An SC fibre adapter joins two plugs end to end through a panel. Its housing is split at the optical plane, and this part is one half. Sizes in mm are from that plane (z) and the plug's axis.
- Panel: cut-out 13.3 x 9.7, M2 screws 18 apart along x. Both halves' flanges together are 3 thick.
- Plug, to IEC 61754-4: guide 9.0 to 9.1 by 7.4 to 7.5; a key 1.9 wide on the +y side, reaching in to z 7.
- Inside, each half holds a latch part: a plate of 11.1 x 7.4 x 1 at z 0, and two hooks 5.2 wide that reach x ±4.55 and z 9.2 and spread 0.75 outwards.
- The halves are joined for good and must line up; both plug keys face the same way.
- Plugs are pushed in with up to 20 N.
- Moulds open in a straight line.
- 240,000 halves a year.

Both halves can be one moulding if it fits its own copy turned over. So one diagonal pair of corners has pegs and the other has sockets, and a ridge on one side meets a groove on the other. The ridge, 0.6 mm high, melts in an ultrasonic weld.

The material is PBT-GF30: stiff, and stable in damp air. Walls beside the hooks are only 0.8 mm, which leaves about 1 mm behind each hook for its 0.75 mm of spread.

The plug's guide needs draft, but has a tolerance of just 0.1 mm. Drafted from one end over 13.7 mm at 0.5 degrees, it would change by 0.24 mm. So it is cored from both ends, and the cores meet at a throat. That alone isn't enough: from a throat of 9.05 x 7.45 mm, 2.7 mm inside the mouth, the same draft would still open the guide by 0.17 mm inwards, to 9.23 x 7.63 mm at the latch plate, which is 0.13 mm too wide. So the throat lies halfway along the guide, at z 7.4, and measures 9.03 x 7.43 mm, with a draft of 0.25 degrees each way. Over 6.3 mm that adds 0.055 mm, so both ends come to 9.085 x 7.485 mm, and the whole guide keeps to the tolerance. With so little draft, the cores are polished lengthwise.

A pocket of 11.4 x 7.7 mm holds the latch plate with a little play. The key slot, 2.1 mm wide, runs from the mouth to z 5.6. The flange is 22 x 9.3 x 1.5 mm with 2.3 mm screw holes.

The model, in FreeCAD:

```python
"""Adapter shell."""

import math

import FreeCAD as App
import Part
from FreeCAD import Vector

PLAY = 0.1
PORT_SCREW_PITCH = 18
PORT_HOLE = 2.3
SC_FLANGE_L, SC_FLANGE_T, SC_FLANGE_R = 22, 1.5, 1.5
SC_L, SC_W, SC_H, SC_DRAFT = 12.8, 9.3, 13.7, 0.5
MOUTH_L, MOUTH_W, HOOKWAY_L, HOOKWAY_W = 9.085, 7.485, 11, 5.6
GUIDE_Z, GUIDE_DRAFT = 7.4, 0.25  # the plug's guide is drafted both ways from this throat, halfway along it, and so keeps to the standard's 9.0 to 9.1 by 7.4 to 7.5
KEY_W, KEY_Z = 2.1, 5.6
SEAT_L, SEAT_W, SEAT_H = 11.4, 7.7, 1
PEG_X, PEG_Y, PEG_D, PEG_H, SOCKET_D, SOCKET_H = 8.2, 3, 1.2, 0.5, 1.4, 0.7
RIDGE_X, RIDGE_L, RIDGE_W, RIDGE_H = 6.7, 7.6, 0.7, 0.6  # energy director for the ultrasonic weld
SIDES = (-1, 1)


def draft(height, angle=SC_DRAFT):
    """What a drafted length or width gains over a height, both sides together."""
    return 2 * height * math.tan(math.radians(angle))


def rectangle(length, width, z, y=0):
    """A level rectangular wire, centred on x = 0 and the given y."""
    x, w = length / 2, width / 2
    return Part.makePolygon([
        Vector(-x, y - w, z),
        Vector(x, y - w, z),
        Vector(x, y + w, z),
        Vector(-x, y + w, z),
        Vector(-x, y - w, z),
    ])


def shell_room():
    """The inside of an adapter shell: the plug's guide, room for the hooks and the latch plate's seat."""
    throat = -draft(SC_H - GUIDE_Z, GUIDE_DRAFT)
    foot = throat + draft(GUIDE_Z, GUIDE_DRAFT)
    guide = Part.makeLoft([
        rectangle(MOUTH_L + foot, MOUTH_W + foot, 0),
        rectangle(MOUTH_L + throat, MOUTH_W + throat, GUIDE_Z),
        rectangle(MOUTH_L, MOUTH_W, SC_H),
    ], True, True)
    hookway = Part.makeLoft([
        rectangle(HOOKWAY_L + draft(SC_H), HOOKWAY_W + draft(SC_H), 0),
        rectangle(HOOKWAY_L, HOOKWAY_W, SC_H),
    ], True, True)
    seat = Part.makeBox(SEAT_L, SEAT_W, SEAT_H + PLAY / 2, Vector(-SEAT_L / 2, -SEAT_W / 2, 0))
    # sockets and groove for the other half's pegs and ridge
    sockets = [
        Part.makeCylinder(SOCKET_D / 2, SOCKET_H, Vector(-s * PEG_X, s * PEG_Y, 0))
        for s in SIDES
    ]
    groove = Part.makeBox(
        RIDGE_W + PLAY, RIDGE_L + PLAY, RIDGE_H / 2,
        Vector(-RIDGE_X - (RIDGE_W + PLAY) / 2, -(RIDGE_L + PLAY) / 2, 0),
    )
    return guide.multiFuse([hookway, seat, *sockets, groove])


flange = Part.makeBox(SC_FLANGE_L, SC_W, SC_FLANGE_T, Vector(-SC_FLANGE_L / 2, -SC_W / 2, 0))
corners = [e for e in flange.Edges if abs(e.Vertexes[0].Z - e.Vertexes[1].Z) > 0.1]
flange = flange.makeFillet(SC_FLANGE_R, corners)
for s in SIDES:
    flange = flange.cut(
        Part.makeCylinder(PORT_HOLE / 2, SC_FLANGE_T + 2, Vector(s * PORT_SCREW_PITCH / 2, 0, -1))
    )

# a wedge narrows along y, so it is stood up on the flange
body_h = SC_H - SC_FLANGE_T
top_l, top_w = SC_L - draft(body_h), SC_W - draft(body_h)
body = Part.makeWedge(
    -SC_L / 2, 0, -SC_W / 2, -top_w / 2, -top_l / 2,
    SC_L / 2, body_h, SC_W / 2, top_w / 2, top_l / 2,
)
body = body.rotated(Vector(0, 0, 0), Vector(1, 0, 0), 90).translated(Vector(0, 0, SC_FLANGE_T))

# key slot
key = Part.makeLoft([
    rectangle(KEY_W, SC_W / 2, KEY_Z, SC_W / 2),
    rectangle(KEY_W + draft(SC_H), SC_W / 2 + draft(SC_H), KEY_Z + SC_H, SC_W / 2),
], True, True)

pegs = [
    Part.makeCylinder(PEG_D / 2, PEG_H, Vector(s * PEG_X, s * PEG_Y, -PEG_H))
    for s in SIDES
]

# the ridge is drawn as moulded; in the weld its tip melts into the other shell's groove
ridge = Part.Face(Part.makePolygon([
    Vector(RIDGE_X - RIDGE_W / 2, -RIDGE_L / 2, 0),
    Vector(RIDGE_X, -RIDGE_L / 2, -RIDGE_H),
    Vector(RIDGE_X + RIDGE_W / 2, -RIDGE_L / 2, 0),
    Vector(RIDGE_X - RIDGE_W / 2, -RIDGE_L / 2, 0),
])).extrude(Vector(0, RIDGE_L, 0))

shell = flange.fuse(body).cut(shell_room()).cut(key)
result = shell.multiFuse([*pegs, ridge]).removeSplitter()
Part.show(result)
```
